The camera of a small drone tilts between two drums. One drum contains a ball bearing and a hollow axle that brings the camera's leads out. Its open end needs a cover, 50,000 a year.

Datum: tilt axis and the drum's rim, outward positive.
- Drum: 19 mm outside, 16.6 mm bore at the rim.
- The axle's end lies 0.2 mm inside the rim and turns through 110° with the camera. The cover must not touch it.
- Two 0.8 mm leads leave the axle's 4.6 mm bore, turn sideways inside the cover, and go out through a notch in the drum's rim: 2.4 mm wide, 1.3 mm deep, facing rearward. They must not be pinched or bent sharply.
- No load but handling. It is in plain view, stays on for life, and should add as little width and weight as possible.

With no load to carry, the leads give the cap its shape. They come out on the axis and have to turn through a right angle, so they need depth in the middle and little elsewhere. I keep the cap 1.9 mm high over most of its face and add a hollow bump 8 mm across and 1.7 mm higher over the axle. Inside, that gives 2.6 mm of room at the centre and 0.9 mm around it, and the whole cap stands only 3.6 mm off the rim.

A spigot 0.8 mm long enters the drum's bore with 0.08 mm of play on each side and centres the cap for gluing. It has a 2.6 mm gap at the rear, in line with the drum's notch, so the leads pass under the rim freely.

ABS is enough, and it moulds with a good visible surface. The walls are about 1 mm, but the edge over the spigot is up to 1.8 mm thick and may sink a little, so the mould needs a fine texture on the outside to hide it. The outer edge is rounded, and the parting line runs round the rim, where the drum meets it.

The model, in FreeCAD:

```python
"""Bearing cap."""

import FreeCAD as App
import Part
from FreeCAD import Vector

THIN = 1.2
DRUM_R, DRUMS = 9.5, {1: (10.1, 16.2, 19), -1: (-13.1, -17.4, -19.3)}  # inner face, rim, and outside of the cap
CAP_BUMP = (8, 1.7)


def turned(profile):
    """Revolves a half section (radius, z) about z."""
    points = [Vector(r, 0, z) for r, z in profile]
    face = Part.Face(Part.makePolygon(points + points[:1]))
    return face.revolve(Vector(0, 0, 0), Vector(0, 0, 1), 360)


def rounded(shape, r, z, radius):
    """Fillets the circular edge of radius r at height z."""
    edges = [e for e in shape.Edges if isinstance(e.Curve, Part.Circle)
             and abs(e.Curve.Radius - r) < 1e-4 and abs(e.Curve.Center.z - z) < 1e-4]
    return shape.makeFillet(radius, edges)


height, bump = DRUMS[-1][1] - DRUMS[-1][2], CAP_BUMP[0] / 2
spigot, top = DRUM_R - THIN - 0.08, height + CAP_BUMP[1]
cap = turned([(spigot - 1, -0.8), (spigot - 0.2, -0.8), (spigot, -0.5), (spigot, 0), (DRUM_R, 0), (DRUM_R - 0.05, height - 1.2), (DRUM_R - 1, height), (bump, height), (bump - 0.1, top), (0, top), (0, top - 1),
              (bump - 1.1, top - 1), (bump - 1, height - 1), (spigot - 1.05, height - 1)])
cap = rounded(cap, DRUM_R - 1, height, 0.6)
cap = rounded(cap, bump - 0.1, top, 0.5)
cap = cap.cut(Part.makeBox(4.5, 2.6, 1, Vector(-11, -1.3, -1)))  # the camera's cable

result = cap.removeSplitter()
Part.show(result)
```
